Each side of a stacker's fork carriage needs a plate that holds its two mast rollers.

- Datum: b backward from the fork face, z from the floor, forks down.
- Roller stubs are 45 mm spigots, 13 long, with a 1 mm shim under their collar. They are welded in at b = 133, z = 126 and 476.
- The rollers push along b with 20 kN each, in opposite directions.
- The carriage's front plate has its rear face at b = 38.1 and its top at z = 290.
- A chain bar meets the plate's inner face at z = 160 to 179. A stiffening bar, b = 53 to 72, z = 400 to 480, joins it to the opposite plate.
- The fork blade's tail comes through the front plate to b = 53.5, right below this plate, with its top at z = 88. A block 25.4 mm thick fills the outer corner between this plate and the front plate from z = 88 to 170, and is welded to both.
- Room: a floor leg at z = 79 below, mast crosspieces at b = 196.
- Lifts all day, indoors. 400 a year.

This plate turns the load's tipping moment into two roller forces. The upper roller stands 191 mm above the joint with the front plate, so the plate is wide in the direction of the push. At z = 320 it is 122 mm wide: 20 kN × 156 mm / 47,300 mm³ = 66 MPa in 19.05 mm S355.

It stands on edge against the front plate from z = 88 to 285. Their weld is 178 mm long on the inner side, where the chain bar interrupts it, and 115 mm on the outer side, from the block's top up. Below that, the block's own welds tie the two plates together. Above z = 285 the plate steps back to b = 53, flush with the stiffening bar's front.

With the shim, a stub sits 12 mm deep in the plate. The other 7 mm of the through hole is room for its weld from the inner side.

The outline is plasma-cut with 4 mm left in the holes. Both are then bored in one set-up, so the rollers' axes are parallel, and chamfered 0.6 mm at both ends for the stubs, so that the same plate serves either side. The stubs enter from outside, and the outline can't be turned over: a chamfer at one end only, right for one side of the carriage, would be at the inner end on the other.

CAD program (OpenSCAD, mm):

```openscad
// Roller plate: x is minus the brief's b, y is its z (height above the floor), and the thickness runs along z from 0.

$fn = 96;

T19 = 19.05;
T38 = 38.1;
LEAD_IN = 0.6;
FORK_TOP = 88;
BACK_T = T38;
BACK_TOP = 290;
GUIDE_Z = [126, 476];
GUIDE_STUB = 45;
STUB_LAND = 42;
TOP_BAR_X = -72;
TOP_BAR_Z = [400, 480];
RAIL_X = -133;
eps = 0.01;

front = RAIL_X - STUB_LAND;
end = TOP_BAR_X + T19;
top = GUIDE_Z[1] + STUB_LAND;

function xy(p) = [p[0], p[1]];
function unit(v) = v / norm(v);

// Arc of radius r that rounds the corner at here, between its neighbours before and after
function rounded(before, here, after, r) =
    let (
        back = unit(before - here),
        on = unit(after - here),
        half = acos(back * on) / 2,
        centre = here + unit(back + on) * r / sin(half),
        spoke = here + back * r / tan(half) - centre,
        start = atan2(spoke[1], spoke[0]),
        turn = sign(back[1] * on[0] - back[0] * on[1]) * (180 - 2 * half),
        steps = ceil($fn * abs(turn) / 360)
    )
    [for (i = [0 : steps]) centre + r * [cos(start + turn * i / steps), sin(start + turn * i / steps)]];

// A flat face through corners [x, y], or [x, y, radius] where they are rounded.
module contour(corners) {
    n = len(corners);
    polygon([
        for (k = [0 : n - 1])
            let (c = corners[k])
            each len(c) > 2
                ? rounded(xy(corners[(k + n - 1) % n]), xy(c), xy(corners[(k + 1) % n]), c[2])
                : [c]
    ]);
}

// Round hole through the plate, chamfered at both ends
module hole(d) {
    r = d / 2;
    mouth = r + LEAD_IN + eps;
    rotate_extrude()
        polygon([
            [0, -eps],
            [mouth, -eps],
            [r, LEAD_IN],
            [r, T19 - LEAD_IN],
            [mouth, T19 + eps],
            [0, T19 + eps]
        ]);
}

difference() {
    linear_extrude(height = T19)
        contour([
            [front, FORK_TOP, 20],
            [-BACK_T, FORK_TOP],
            [-BACK_T, BACK_TOP - 5],
            [end, BACK_TOP + 30, 30],
            [end, TOP_BAR_Z[1]],
            [RAIL_X + STUB_LAND, top, 30],
            [front, top, 30]
        ]);

    // both ends of the holes, as the plate serves either side
    for (z = GUIDE_Z)
        translate([RAIL_X, z, 0])
            hole(GUIDE_STUB);
}
```
